- Closes the top of a pipette's plunger button, and is the surface the thumb presses.
- It sits in a round recess in the acetal button: Ø13.3, 2.0 mm deep from the button's top edge to a flat ledge. The ledge runs inward to Ø11.6; inside that the button is hollow, 7.9 mm deep in the middle.
- It goes in last, from above, after calibration, and must then stay in.
- Thumb load: about 21 N at the end of each full stroke, hundreds of times a day, and 35 N when someone leans on it. No edge should be felt.
- Skin, alcohol wipes, 4 to 40 °C.
- Quantity: 50,000 a year.

The thumb rests here all day, so the top is a shallow dome. Its edge lies 0.2 mm below the button's rim and its middle 0.6 mm above it, so the cap's own edge is sunk out of the thumb's way.

The cap is 1.8 mm thick at the edge and 2.6 mm in the middle, where it spans the hollow. It rests on the ledge between Ø11.6 and Ø13.1, about 29 mm². Leaning with 35 N gives 1.2 MPa there.

A barb round the side is Ø13.55, which is 0.125 mm a side over the recess. Its lower flank slopes, so the cap presses in easily; its upper edge is square and resists coming out.

PP stands alcohol and skin, and it yields enough for the barb to pass. The mould parts on the barb's crest, so both sides of it come free without slides. The gate is in the middle of the underside, where its stub hangs in the hollow.

CAD program (CadQuery, mm):

```python
"""Button cap."""

import math

import cadquery as cq

PRESS = 0.25  # barb over recess, on the diameter
CAP_D, CAP_T = 13.3, 1.8
CAP_BARB = (0.4, 1)  # its crest

DOME = 0.8  # rise of the crown above the cap's own edge
DOME_R = ((CAP_D / 2) ** 2 + DOME**2) / (2 * DOME)
half_angle = math.asin(CAP_D / 2 / DOME_R) / 2

result = (
    cq.Workplane("XZ")
    .moveTo(0, 0)
    .lineTo(CAP_D / 2 - 0.1, 0)
    .lineTo((CAP_D + PRESS) / 2, CAP_BARB[0])
    .lineTo((CAP_D + PRESS) / 2, CAP_BARB[1])
    .lineTo(CAP_D / 2, CAP_BARB[1])
    .lineTo(CAP_D / 2, CAP_T)
    .threePointArc(
        (DOME_R * math.sin(half_angle), CAP_T + DOME - DOME_R * (1 - math.cos(half_angle))),
        (0, CAP_T + DOME),
    )
    .close()
    .revolve(360, (0, 0, 0), (0, 1, 0))
)
```
